Each wing of a small unmanned aircraft hangs on two spars. This is the forward one, which takes about two thirds of the bending. Distances are along the wing from the body axis.

- Inner end: a clamp in the body grips it from 60 to 84 mm. It is bored to suit the spar, and the wing is drawn off it for packing.
- Outer end: bonded into a motor pod centred at 265 mm. The pod has room for the spar up to 274 mm.
- Between them, ribs are bonded to it. The wing is 12.5 mm deep inside at this line.
- Load: its share of a 100 N knock on the pod, 68 N at 265 mm, with no lasting bend.
- Outdoor use in dry weather.
- Four wings an aircraft and 50 aircraft: 200 a year.

The knock gives 68 x (265 − 84) = 12,300 N mm at the clamp's outer edge. Inside 12.5 mm of depth, and with room for a rib to surround it, a 10 mm tube is about the largest that fits.

With a 1 mm wall its section modulus is 58 mm³, so the stress is 12,300 / 58 = 212 MPa. 6061-T6 yields near 275 MPa, which is a thin margin for a knock that may be harder. 7075-T6 yields near 500 MPa at the same weight, about 17 g. A solid bar would weigh nearly three times as much for less than twice the strength.

The spar is a plain length of drawn tube, 214 mm long, from the clamp's inner end to the far side of the pod's axis. It has no holes, because a hole near the clamp would weaken the worst section; clamp and glue hold it. Outer edges are chamfered 0.3 mm to enter the clamp, and the metal stays bare, which will do in dry weather.

The model, in FreeCAD:

```python
"""Front spar. It runs outward along Z from its inner end, which lies 60 mm from the body axis."""

import FreeCAD as App
import Part
from FreeCAD import Vector

FRONT_SPAR = (10, 642)
SPAR_WALL, SPAR_ROOT, SPAR_TIP, SPAR_CHAMFER = 1, 60, 274, 0.3


def rod(d, z0, z1):
    """A cylinder along Z."""
    return Part.makeCylinder(d / 2, z1 - z0, Vector(0, 0, z0))


d = FRONT_SPAR[0]

part = rod(d, 0, SPAR_TIP - SPAR_ROOT)
part = part.makeChamfer(SPAR_CHAMFER, [e for e in part.Edges if isinstance(e.Curve, Part.Circle)])
part = part.cut(rod(d - 2 * SPAR_WALL, 0, SPAR_TIP - SPAR_ROOT))

result = part
Part.show(result)
```
